- Job: carries the tyre of a robot's drive wheel and joins it to the driven axle.
- Datum: outer face of the axle's flange; distances run along the axle.
- Axle: flange 60 across with four M6 threads on a 45 circle; a pilot 24.96 across stands 3 out of it.
- Tyre: polyurethane ring, 150 outside, 130.08 bore, 40 wide, to be bonded on. Its middle lies 16.5 inboard of the datum.
- Inboard, a fixed bearing housing surrounds the axle: 58 across up to 8.5 from the datum, 84 across from 40.5 on. The arm's face is at 46.5.
- Outboard there is 15 of room.
- Load: 360 N on the wheel, up to 490 N over bumps; 50 N m peak torque.
- Wet concrete, ammonia and litter.
- 300 a year.

The tyre has to sit over the bearing housing, so the hub is a cup that opens inboard. Its rim is 130 outside and 118 inside, which clears the 84 housing flange, and its inboard edge stops 10 short of the arm.

The web is 5.5 thick and lies on the axle flange. A 25 bore fits over the 24.96 pilot and centres the wheel. Four 6.6 holes take M6 screws. At about 5 kN each, friction carries 4 × 5,000 × 0.15 × 0.0225 = 68 N m, above the 50 N m peak, so the screws see no shear.

The rim is 42 wide, 2 more than the tyre, and 6 thick. A sloped corner joins it to the web.

I turn it from 6061 billet. Rim, seat and pilot bore are cut in one chucking, so the tyre runs true to the axle. Anodising protects it from ammonia.

The part in CadQuery (millimetres):

```python
"""Wheel hub. Its origin lies on the axle at the arm's face, with +z outboard; the datum, the axle flange's outer face, is at z = 46.5."""

from math import cos, radians, sin
import cadquery as cq

CLEAR = {2: 2.4, 3: 3.4, 4: 4.5, 5: 5.5, 6: 6.6, 8: 9}


def circle_of(d, count, start=0):
    return [(d / 2 * cos(radians(start + 360 * k / count)), d / 2 * sin(radians(start + 360 * k / count))) for k in range(count)]


TRACK = 370
WHEEL_D, WHEEL_W, TYRE_T = 150, 40, 10
ARM_X = 155
AXLE_FLANGE = (39.5, 46.5)
WHEEL_WEB = 5.5
WHEEL_HOLES = circle_of(45, 4, 45)


def turned(*profile):
    """Revolves a half section of (radius, z) points about z."""
    return cq.Workplane("XZ").polyline(profile).close().revolve(360, (0, 0, 0), (0, 1, 0))


TYRE_AT, RIM_R, WEB_OUT = TRACK / 2 - ARM_X - WHEEL_W / 2, WHEEL_D / 2 - TYRE_T, AXLE_FLANGE[1] + WHEEL_WEB
WHEEL_OUTSIDE = [(RIM_R - 1, TYRE_AT), (RIM_R, TYRE_AT + 1), (RIM_R, WEB_OUT - 1), (RIM_R - 1, WEB_OUT)]
WHEEL_INSIDE = [(12.5, WEB_OUT), (12.5, AXLE_FLANGE[1] + 0.5), (13, AXLE_FLANGE[1]), (RIM_R - 9, AXLE_FLANGE[1]), (RIM_R - 6, AXLE_FLANGE[1] - 3), (RIM_R - 6, TYRE_AT)]

hub = (
    turned(*WHEEL_OUTSIDE, *WHEEL_INSIDE)
    .faces(">Z")
    .workplane(origin=(0, 0, 0))
    .pushPoints(WHEEL_HOLES)
    .hole(CLEAR[6])
)

result = hub
```
